Design the holder for a serving robot's battery, a 5.4 kg block 188 mm wide, 224 long and 76 high, its lower edges rounded by 3 mm, that slides in from the rear. Heights count from the tops of four standoffs; lengths count back from the battery's front face.

The standoffs stand 110 mm to each side of the middle, at 74 and 152 mm, with M4 threads. A strap over the battery shares the rear pair. The rear hatch seats on this piece at 230 mm, on four M4 screws 114 mm out and 25 and 61 mm up. A power board lies below, from 8 mm ahead of the datum to 88 mm behind it, and its fuses must be reachable once the battery is out. Three cable plugs need a flat underside out to 75 mm, between 176 and 216 mm. Shocks reach 2 g. Build rate: 1,500 robots a year, one holder each.

Battery and hatch share this piece, so the hatch lines up with what it closes on. I fold it from 2 mm S235, laser-cut and zinc-plated.

The side walls stand 190 mm apart inside, 1 mm clear of the battery on each side, and rise 72 mm above the floor to guide it in. A front lip 22 mm high stops it. At the standoffs the walls are interrupted, and the floor runs out as ears 18 mm wide. At 2 g each ear carries 27 N about 17 mm from the floor's edge, where it starts, some 38 MPa.

The floor has a window of 164 x 120 mm over the fuses. The front pair of ears crosses it as one strip, which leaves two openings, 53 and 49 mm long, for fingers. Behind the window the floor stays whole and takes the plugs.

At the rear the walls turn outward as two wings, 54 mm high, with clinch nuts for the hatch's screws.

CAD program (CadQuery, mm):

```python
"""Battery bay. The pack slides into it from the rear.

The battery's front face lies at y = 18, and y grows toward the rear; z = 0 lies on the standoffs' tops.
BAY_Z and HATCH_SCREWS_Z are heights above the ground.
"""

import math
import cadquery as cq

SIDES = (-1, 1)
CLINCH = {3: (4.2, 6.3, 1.5), 4: (5.4, 7.9, 2)}   # self-clinching nuts: hole, body across, body high
CLEAR = {2: 2.4, 3: 3.4, 4: 4.5, 5: 5.5, 6: 6.6, 8: 9}   # ISO 273 clearance holes


def pairs(*spots):
    """Each (x, ...) with its mirror image across the middle of the robot."""
    return [(side * x, *rest) for x, *rest in spots for side in SIDES]


def grid(w, h, x=0, y=0):
    """The four corners of a w by h hole pattern about (x, y)."""
    return [(x + i * w / 2, y + j * h / 2) for j in SIDES for i in SIDES]


HATCH_Y = 262
HATCH_SCREWS_Z = 130
HATCH_SCREWS = grid(228, 36, 0, HATCH_SCREWS_Z)  # (x, z)
BATTERY, BATTERY_Y = (188, 224, 76), 130
BAY_Z, BAY_T, BAY_H, BAY_PLAY, BAY_EAR, STRAP_Y = 87, 2, 70, 1, 18, 170
BAY_WINDOW, BAY_WINDOW_Y = (164, 120), 90       # with the pack out, a hand reaches the fuses and plugs of the power board through it
BAY_SCREWS, BAY_POSTS = pairs((110, STRAP_Y)), pairs((110, 92))
HATCH_STAND = 14


def plate(w, h, t, y, r=0):
    """A w by h sheet about (0, y), standing on z = 0, with its corners rounded by r."""
    sheet = cq.Workplane("XY").box(w, h, t, centered=(True, True, False))
    if r:
        sheet = sheet.edges("|Z").fillet(r)
    return sheet.translate((0, y, 0))


def lip(at, out, up, wide, t, high, r=2):
    """A fold with a flange whose end stands high above the sheet's outer face.

    The bend has an inside radius of t. It starts at the point at on the sheet's outer face, runs on along out and turns toward up.
    """
    out, up = cq.Vector(*out), cq.Vector(*up)
    k = math.sqrt(0.5)
    body = (
        cq.Workplane(cq.Plane(origin=at, xDir=out, normal=out.cross(up)))
        .workplane(offset=-wide / 2)
        .moveTo(0, 0)
        .threePointArc((2 * t * k, 2 * t * (1 - k)), (2 * t, 2 * t))
        .lineTo(2 * t, high)
        .lineTo(t, high)
        .lineTo(t, 2 * t)
        .threePointArc((t * k, t * (2 - k)), (0, t))
        .close()
        .extrude(wide)
    )
    if r:
        end = body.faces(cq.selectors.DirectionMinMaxSelector(up, True))
        body = end.edges(cq.selectors.ParallelDirSelector(out)).fillet(r)
    return body


t, (w, length, _) = BAY_T, BATTERY
flat, front, rear = w / 2 + BAY_PLAY - t, BATTERY_Y - length / 2 + t, HATCH_Y - HATCH_STAND - 2 * t
first, second, gap = BAY_POSTS[0][1], BAY_SCREWS[0][1], BAY_EAR / 2 + 3

bay = plate(2 * flat, rear - front, t, (front + rear) / 2).cut(plate(*BAY_WINDOW, t, BAY_WINDOW_Y, 10))
for y in (first, second):
    bay = bay.union(plate(2 * BAY_SCREWS[1][0] + 16, BAY_EAR, t, y, 4))

bay = bay.union(lip((0, front, 0), (0, -1, 0), (0, 0, 1), 60, t, 22))
for side in SIDES:
    for y0, y1 in ((front + 4, first - gap), (first + gap, second - gap), (second + gap, rear)):
        bay = bay.union(lip((side * flat, (y0 + y1) / 2, 0), (side, 0, 0), (0, 0, 1), y1 - y0, t, BAY_H + 4, 0 if y1 == rear else 5))
    bay = bay.union(lip((side * (flat + t), rear, HATCH_SCREWS_Z - BAY_Z), (0, 1, 0), (side, 0, 0), 54, t, 28, 4))

bay = bay.cut(cq.Workplane("XY").pushPoints(BAY_SCREWS + BAY_POSTS).circle(CLEAR[4] / 2).extrude(t))
bay = bay.cut(
    cq.Workplane("XZ", origin=(0, rear, 0))
    .pushPoints([(x, z - BAY_Z) for x, z in HATCH_SCREWS])
    .circle(CLINCH[4][0] / 2)
    .extrude(-2 * t)
)

result = bay
```
